The top of a countertop pasta cooker's casing, which carries the water tank. Datum: the deck's top face, at the tank's centre.

1. The tank's body, 302 x 502 mm with 43 mm corner radii, passes down through it. The tank's rim lands on the top face along a 332 x 530 mm outline, and is welded to it all round, watertight.
2. Tank, water and baskets weigh up to 400 N.
3. The side panels' outer faces are 199.1 mm to either side. The rear panel's outer face is 324.1 mm behind, and its top edge is 3 mm below the datum.
4. The front posts' faces are 312 mm in front. Control knobs below stand out 9.3 mm beyond them.
5. Salted water boils over onto it daily. It must run off outside the panels and drip clear of the knobs.
6. Air outlets in the rear panel begin 60 mm below the datum and stay open.
7. 2,000 a year.

The deck has to hold up the tank and act as a roof. I make it from 0.91 mm 304 sheet, laser cut and folded, 400 x 650 mm. The 400 N spreads over the rim's outline of about 1,710 mm, only 0.23 N/mm, and 40 mm skirts on all sides stiffen the margins.

The skirts' inner faces lie on the side and rear panels. At the rear they cover the panel's top edge by 37 mm and end 20 mm above the air outlets.

The front edge overhangs the posts by 13 mm, which puts it 3.7 mm beyond the knobs. It is rounded to about 8 mm outside, and its lower edge turns under by 12 mm, so no raw edge faces the cook. Water could creep back along that flat underside, so the dripping is to be tested. Small ears on the side skirts close the front corners and are welded.

The opening is 306 x 506 mm. That leaves 2 mm round the tank's body, and the rim covers the gap.

The model, in CadQuery:

```python
"""Deck."""

import cadquery as cq

THICK = 0.91
BEND_R = 1  # inside radius on the brake
WIDTH = 400
DEPTH = 650
OVERHANG, SKIRT, NOSE_R = 13, 40, 7  # the deck's front edge
SIDE_X = WIDTH / 2 - THICK
MOUTH = (300, 500)
MOUTH_R = 42

h, edge = THICK / 2, BEND_R + THICK
x, y = WIDTH / 2, DEPTH / 2
nose = NOSE_R + THICK
lip = OVERHANG - 1 + h - y

# front edge with its return, top and rear skirt
deck = (
    cq.Workplane("YZ")
    .moveTo(lip, -SKIRT)
    .lineTo(edge - y, -SKIRT)
    .tangentArcPoint((-edge, edge))
    .lineTo(-y, -nose)
    .tangentArcPoint((nose, nose))
    .lineTo(y - edge, 0)
    .tangentArcPoint((edge, -edge))
    .lineTo(y, -SKIRT)
    .lineTo(y - THICK, -SKIRT)
    .lineTo(y - THICK, -edge)
    .tangentArcPoint((-BEND_R, BEND_R))
    .lineTo(nose - y, -THICK)
    .tangentArcPoint((-NOSE_R, -NOSE_R))
    .lineTo(THICK - y, edge - SKIRT)
    .tangentArcPoint((BEND_R, -BEND_R))
    .lineTo(lip, THICK - SKIRT)
    .close()
    .extrude(WIDTH / 2 - edge, both=True)
)

# side skirts
sides = (
    cq.Workplane("XZ", origin=(0, y - edge, 0))
    .moveTo(-x, -SKIRT)
    .lineTo(-x, -edge)
    .tangentArcPoint((edge, edge))
    .lineTo(x - edge, 0)
    .tangentArcPoint((edge, -edge))
    .lineTo(x, -SKIRT)
    .lineTo(SIDE_X, -SKIRT)
    .lineTo(SIDE_X, -edge)
    .tangentArcPoint((-BEND_R, BEND_R))
    .lineTo(edge - x, -THICK)
    .tangentArcPoint((-BEND_R, -BEND_R))
    .lineTo(-SIDE_X, -SKIRT)
    .close()
    .extrude(DEPTH - edge - NOSE_R - THICK)
)
deck = deck.union(sides)

for start in (-WIDTH / 2, SIDE_X):  # their ears close the front corners
    ear = (
        cq.Workplane("YZ", origin=(start, 0, 0))
        .moveTo(THICK - DEPTH / 2, -SKIRT)
        .rect(NOSE_R + 1, SKIRT - edge - 1, centered=False)
        .extrude(THICK)
        .edges("|X and <Y and >Z")
        .fillet(NOSE_R - 2)
    )
    deck = deck.union(ear)

mouth = (
    cq.Workplane("XY")
    .rect(MOUTH[0] + 6, MOUTH[1] + 6)
    .extrude(-THICK)
    .edges("|Z")
    .fillet(MOUTH_R + 3)
)

result = deck.cut(mouth)
```
